This is the small front roller of a two-wheeled robot car. It rolls under a fork that swivels freely, and it must not hold the fork back when the car spins on the spot.

All sizes are from the roller's own centre. A fixed steel pin of 3 mm runs through it. The fork's cheeks stand 10.95 mm to each side, and the floor is 7.5 mm below. The fork's plate passes 5.5 mm above the centre, but starts 6 mm behind it.

The load is up to 4 N. At the car's top speed of 0.36 m/s the roller makes about 450 turns a minute. Nobody will oil it, and classroom floors bring dust and hair. Yearly quantity is 3,000.

Acetal runs dry on steel, so the roller needs no bush. Its 3.2 mm bore has 0.2 mm of play on the pin. The bore opens slightly towards both ends, so the load sits near the middle. Even on 3 mm of length, 4 N gives a pressure of only 4 / (3 × 3) = 0.4 MPa.

When the fork swivels, a wide roller scrubs at both ends. I keep the tread to 7 mm and let the sides fall away in cones of 28°. The full 21 mm length still guides the roller between the cheeks, with 0.45 mm at each end.

Solid acetal of 15 mm diameter would sink and go out of round. Pockets from both ends leave a 2 mm web in the middle, a thin tube round the pin and six ribs of 1.3 mm that carry the cones' shape outwards. Both ends are alike, so two equal mould halves part round the middle and the roller fits either way round.

CAD program (CadQuery, mm):

```python
"""Caster roller. A narrow tread between two cones, which run on as ribs between the pockets.
From the roller's centre, with z along the pin, which lies level in the car."""

from math import radians, tan
import cadquery as cq

SLIM_DRAFT = 0.6  # ribs, bosses and bores
ROOT_R = 0.45  # where ribs, bosses and walls meet a floor
ROLLER_R, ROLLER_W, ROLLER_TREAD, ROLLER_CONE, ROLLER_BORE = 7.5, 21, 7, 28, 3.2
ROLLER_CORE, ROLLER_WEB, ROLLER_LIP, ROLLER_RIBS, ROLLER_RIB_T = (5.6, 10), 2, 1, 6, 1.3  # pockets in both ends


def turned(profile):
    """A round body from its (r, z) profile."""
    return cq.Workplane("XZ").polyline(profile).close().revolve(360, (0, 0, 0), (0, 1, 0))


def wedge(width, length, height, draft=SLIM_DRAFT):
    """A drafted block, width x length at z = 0, that narrows towards z = height."""
    lean = 2 * abs(height) * tan(radians(draft))
    return (
        cq.Workplane("XY")
        .rect(width, length)
        .workplane(offset=height)
        .rect(width - lean, length - lean)
        .loft(ruled=True)
    )


end, hub, pocket, tread, web = ROLLER_W / 2, ROLLER_CORE[0] / 2, ROLLER_CORE[1] / 2, ROLLER_TREAD / 2, ROLLER_WEB / 2
shoulder, slope = ROLLER_R - tread * tan(radians(SLIM_DRAFT)), tan(radians(ROLLER_CONE))
lip = tread + (shoulder - pocket - ROLLER_LIP) / slope
half = [(shoulder, tread), (shoulder - (end - tread) * slope, end), (ROLLER_BORE / 2 + 0.3, end), (ROLLER_BORE / 2 + 0.1, end - 0.2)]

floor = [(hub + 0.1, web), (pocket - 0.1, web)]
rib = wedge(ROLLER_R, ROLLER_RIB_T, end + 2).val()
ribs = (
    cq.Workplane("XY")
    .polarArray(ROLLER_R / 2 + 1, 0, 360, ROLLER_RIBS)
    .eachpoint(lambda loc: rib.moved(loc))
)
pockets = (
    turned([(hub, end + 1), *floor, (pocket, lip), (ROLLER_R, lip), (ROLLER_R, end + 1)])
    .faces("<Z")
    .edges()
    .fillet(ROOT_R)
    .cut(ribs)
)

roller = (
    turned([(ROLLER_R, 0), *half, (ROLLER_BORE / 2, 0), *[(r, -z) for r, z in reversed(half)]])
    .edges(cq.selectors.RadiusNthSelector(-2))  # both shoulders of the tread
    .fillet(2)
    .cut(pockets)
    .cut(pockets.mirror("XY"))
)

result = roller
```
